Each of a gearbox's three planet wheels turns on one of these, on an 8 × 11 × 13 needle cage whose rollers run directly on it, at up to 1,900 rpm in grease. Taking the front cheek's inner face as datum, the pin is held in that cheek by a 5.98 mm hole from 0 to 7 mm, and in the rear cheek by a 7.99 mm hole from -23 to -14; it goes in from the rear, where nobody can see how far it has gone. The wheel loads it with up to 1,300 N, reversing; 4,500 are needed a year.

The needles make this pin a bearing race, so it is 100Cr6, hardened through and ground.

The two holes ask for a stepped shape: 8 mm over 23 mm, then 6 mm over 7 mm. The step does two things. It meets the front cheek and stops the press at the right depth, and the thin end passes freely through the rear hole.

Strength is no concern. Spread over the 14 mm between the cheeks, 1,300 N bends the pin with 1,300 × 14/8 = 2,275 N mm, which is 45 MPa in an 8 mm section. The 6 mm end carries half the load, 23 MPa in shear. Chamfers of 0.3 mm lead both diameters into their holes.

The part in OpenSCAD (millimetres):

```openscad
// Planet pin. Origin on the shoulder that is pressed against the carrier's front cheek.

$fn = 96;

BREAK = 0.3;
ADAPTER_L = 15;
RING_L = 16;
NECK_L = 7;
FLANGE_T = 10;
PILOT_H = 5;  // higher than a NEMA 34 motor's 2: the machine needs a through bore or a recess of 5.5
SPIGOT_H = 2;
B6003 = [17, 35, 10];  // front of the carrier
B6810 = [50, 65, 7];  // rear of the carrier, so that the planets lie between its bearings
PIN_D = 8;
PIN_END_D = 6;
WASHER_T = 0.5;
CARRIER_T = 7;
CARRIER_GAP = 14;
RIM_T = 1.5;
X_RING = ADAPTER_L;
X_NECK = X_RING + RING_L;
FLANGE_FACE = NECK_L + FLANGE_T;
HOUSING_L = FLANGE_FACE + PILOT_H;
X_PILOT = X_NECK + HOUSING_L;
X_OUTPUT = X_PILOT - B6003[2];
X_REAR = X_RING - SPIGOT_H - B6810[2];  // the rear bearing lies against the ring gear's spigot
X_SUN = X_REAR + B6810[2] + WASHER_T;
X_CHEEK = X_SUN + CARRIER_GAP;
CARRIER_SEAT = X_REAR - X_OUTPUT;
CHEEK = X_CHEEK - X_OUTPUT;
CARRIER_BACK = CARRIER_SEAT - RIM_T;
PIN_L = CHEEK - CARRIER_BACK;

module pin() {
    rotate_extrude()
        polygon([
            [0, -PIN_L],
            [PIN_D / 2 - BREAK, -PIN_L],
            [PIN_D / 2, -PIN_L + BREAK],
            [PIN_D / 2, -BREAK],
            [PIN_D / 2 - BREAK, 0],
            [PIN_END_D / 2, 0],
            [PIN_END_D / 2, CARRIER_T - BREAK],
            [PIN_END_D / 2 - BREAK, CARRIER_T],
            [0, CARRIER_T]
        ]);
}

pin();
```
